A hardened 3.93 mm push rod opens the throttle of an air hammer, sliding 2.65 mm with up to 73 N along it and some side rub from the lever that pushes it. This guide sits in the iron handle and also has to hold back air at 6.3 bar, with only a slight leak allowed while the throttle is open. Measured from the floor of an 11 mm air chamber, its seat is an 8 mm reamed hole that runs 9 mm up and narrows there to only 7.8 mm, which is too small a step to stop against; it is fitted from the chamber's side, and air leaves the chamber through its side from about 3 mm below that floor downward. The works needs 3,000 a year.

With no seal on the rod, the fit does the sealing. The bore is made 4 mm and closes about 0.03 mm when the bush is pressed in, which leaves the rod about 0.04 mm of play on the diameter. A little air will pass while the throttle is open.

Brass runs well against a hardened rod in oily air and turns quickly, so the bush is turned C360.

The outside is 8.04 mm for a press fit, with a taper at the leading end. The hole offers no real shoulder, so a 10.5 mm flange stops the bush on the chamber's floor. The flange is 2 mm thick and stays clear of the air's way out. With 8 mm in the hole, it guides the rod over 10 mm, about two and a half times the rod's diameter, which resists the lever's side rub.

The model, in CadQuery:

```python
"""Rod bush."""

import cadquery as cq

PRESS = 0.04
GUIDE_D = 8
GUIDE_L = 8
GUIDE_FLANGE_D, GUIDE_FLANGE_T = 10.5, 2  # stops the rod bush on the chamber's floor
ROD_BORE_D = 4


def half_section(points):
    """Half the section of a round piece, from (diameter, z) corners."""
    return cq.Workplane("XZ").polyline([(d / 2, z) for d, z in points]).close()


ROD_BUSH = [(GUIDE_FLANGE_D, -GUIDE_FLANGE_T), (GUIDE_FLANGE_D, 0), (GUIDE_D + PRESS, 0), (GUIDE_D + PRESS, GUIDE_L - 0.8), (GUIDE_D - 0.4, GUIDE_L)]

bush = half_section([(ROD_BORE_D, -GUIDE_FLANGE_T), *ROD_BUSH, (ROD_BORE_D, GUIDE_L)]).revolve(360, (0, 0, 0), (0, 1, 0))

result = bush
```
